A prosthetic forearm carries its battery in a tray sunk into the socket's wall. This part closes the opening and keeps the pack from rattling. 100 a year.

Datum: the flat land round the opening, at its centre.
- The land is 93 x 41 mm with 6 mm corners. The part must stay on it.
- The opening is 78 x 36 mm.
- Two M2.5 threads lie on the long centreline, 42.5 mm either side of centre, 1.5 mm below the land.
- The pack (74 x 32 mm, 98 g) has its top 1.5 mm below the land.
- A soft foam sheet, 62 x 26 x 3 mm, is bonded to this part and must be squeezed by a third.
- Load: the pack's weight in any posture, and the foam's push.
- Sleeves slide over it, so nothing may catch or stand more than 4 mm proud.
- Rain and sweat reach it.

The part is a flat cover with one exact job: leaving the foam 2 mm of room. The pack's top gives 1.5 mm, so a recess 0.5 mm deep in the underside supplies the rest. At 64 x 28 mm it also places the foam for bonding.

At 100 a year a moulding tool doesn't pay, so the lid is sintered in PA12, which stands sweat and rain. The plate is 92 x 40 x 3 mm with 5.5 mm corners, half a millimetre inside the land all round. Each newton from pack or foam bends it by about 0.1 mm between screws 85 mm apart, so the foam must be soft.

The top edge is rounded by 1 mm and the two screws are countersunk, so a sleeve slides over. Their holes are 3.1 mm for M2.5, because sintered holes can stray by 0.25 mm.

CAD program (FreeCAD, mm):

```python
"""Battery lid."""

import FreeCAD as App
import Part
from FreeCAD import Vector

COARSE_CLEAR = {2: 2.6, 2.5: 3.1, 4: 4.8}
SINK = 2.24  # ISO 10642 head, in diameters
LID, LID_SCREW = (92, 40, 3), 42.5
BATTERY = (74, 32, 21)
FOAM_SEAT = 0.5
Z = Vector(0, 0, 1)


def sunk(shape, at, along, size, depth, clear):
    """A clearance hole with its countersink."""
    shape = shape.cut(Part.makeCylinder(clear[size] / 2, depth, at, along))
    return shape.cut(Part.makeCone(SINK * size / 2, 0, SINK * size / 2, at, along))


def rounded(length, width, height, corner):
    box = Part.makeBox(length, width, height, Vector(-length / 2, -width / 2, 0))
    upright = [e for e in box.Edges if abs(e.Vertexes[0].Z - e.Vertexes[-1].Z) > height / 2]
    return box.makeFillet(corner, upright)


part = rounded(*LID, 5.5)
part = part.makeFillet(1, [e for e in part.Edges if e.CenterOfMass.z > LID[2] - 0.01])
part = part.cut(rounded(BATTERY[0] - 10, BATTERY[1] - 4, FOAM_SEAT, 4))  # the foam is squeezed by a third
for x in (-LID_SCREW, LID_SCREW):
    part = sunk(part, Vector(x, 0, LID[2]), -Z, 2.5, LID[2], COARSE_CLEAR)

result = part
Part.show(result)
```
